Datum: middle of the front's lower edge; x across, y to the rear, z up.
- Job: the face of a 24-port patch panel. It bolts into the rack and carries everything behind it.
- Rack: 19 inch 1U, front 482.6 x 43.65 mm, M6 screws on 465.1 x 31.75 mm centres, posts 450 mm apart.
- Jacks: three groups centred on x = -138, 0 and 138, each 129.9 wide, from z = 8.7 to 21.9, flush with the face. Below z = 8.7 their bodies begin at y = 1.8.
- Tray, 431 wide: joined along the bottom, and behind the ears by flat wings from x = 216.7 to 224 on both sides. Two 3 mm jig pins at x = ±200, y = 8.5 set it.
- Cover, 435.5 wide: its top at z = 41.55 starts at y = 10 and must be held down there. It slides in from behind.
- Loads: 50 N of cables 85.5 mm behind the face; 30 N from a plug.
- Dry indoor air; 30,000 a year.

The plate has to stay flat across 465 mm with openings along most of its width, and still give the tray and cover something to hold. I make it from 1.5 mm galvanised steel in a progressive die and powder coat it. It fits in front of the jacks' bodies at 1.8.

Flanges 14 deep run along top and bottom. They stiffen the face, the lower one carries the tray and its jig holes, and the upper one laps the cover by 4, with 0.6 of height to spare for paint and scatter. Both are 438 wide, so they pass between the posts, and they are lanced from the ears, which stay flat against the rack.

Three windows of 130.8 x 14 clear the jacks by about 0.4 all round and leave webs of 7.2 between the groups. Slots of 12.5 x 7.5 take up the rack's tolerance. The cables pull 50 x 85.5 / 31.75 = 135 N between the upper and lower screws, shared by two ears.

The model, in CadQuery:

```python
"""Front plate."""

import cadquery as cq

PANEL_W, PANEL_H, PANEL_T, PANEL_CORNER = 482.6, 43.65, 1.5, 3
RACK_X, RACK_Z, SLOT_L, SLOT_W = 465.1, 31.75, 12.5, 7.5
FLANGE_W, FLANGE_D, FLANGE_CORNER = 438, 14, 2.5
BEND_R = 1.2  # inside radius of all bends of the case
BANKS = 3
BANK_PITCH = 138
WINDOW_W, WINDOW_H, WINDOW_Z, WINDOW_R = 130.8, 14, 15.3, 0.5
BANK_X = [(i - (BANKS - 1) / 2) * BANK_PITCH for i in range(BANKS)]
JIG_D, JIG_HOLES = 3, [(s * 200, 8.5) for s in (-1, 1)]  # pins set tray and flange to each other for welding

inside = (
    cq.Workplane("XY", origin=(0, PANEL_T, PANEL_T))
    .box(FLANGE_W, FLANGE_D - PANEL_T, PANEL_H - 2 * PANEL_T, centered=(True, False, False))
    .edges("|X and <Y")
    .fillet(BEND_R)
)
channel = (
    cq.Workplane("XY")
    .box(FLANGE_W, FLANGE_D, PANEL_H, centered=(True, False, False))
    .edges("|X and <Y")
    .fillet(BEND_R + PANEL_T)
    .cut(inside)
    .edges("|Z and >Y")
    .fillet(FLANGE_CORNER)
)

# face and ears
face = (
    cq.Workplane("XZ", origin=(0, 0, PANEL_H / 2))
    .rect(PANEL_W, PANEL_H)
    .extrude(-PANEL_T)
    .edges("|Y")
    .fillet(PANEL_CORNER)
)
slots = (
    cq.Workplane("XZ", origin=(0, 0, PANEL_H / 2))
    .rarray(RACK_X, RACK_Z, 2, 2)
    .slot2D(SLOT_L, SLOT_W)
    .extrude(-PANEL_T)
)
reliefs = (
    cq.Workplane("XZ")
    .pushPoints([(0, 0), (0, PANEL_H)])
    .rect(FLANGE_W, 2 * (BEND_R + PANEL_T))
    .extrude(-PANEL_T)
)
face = face.cut(slots).cut(reliefs)

windows = (
    cq.Workplane("XZ")
    .pushPoints([(x, WINDOW_Z) for x in BANK_X])
    .rect(WINDOW_W, WINDOW_H)
    .extrude(-PANEL_T)
    .edges("|Y")
    .fillet(WINDOW_R)
)
jig_holes = cq.Workplane("XY").pushPoints(JIG_HOLES).circle(JIG_D / 2).extrude(PANEL_T)

result = channel.union(face).cut(windows).cut(jig_holes)
```
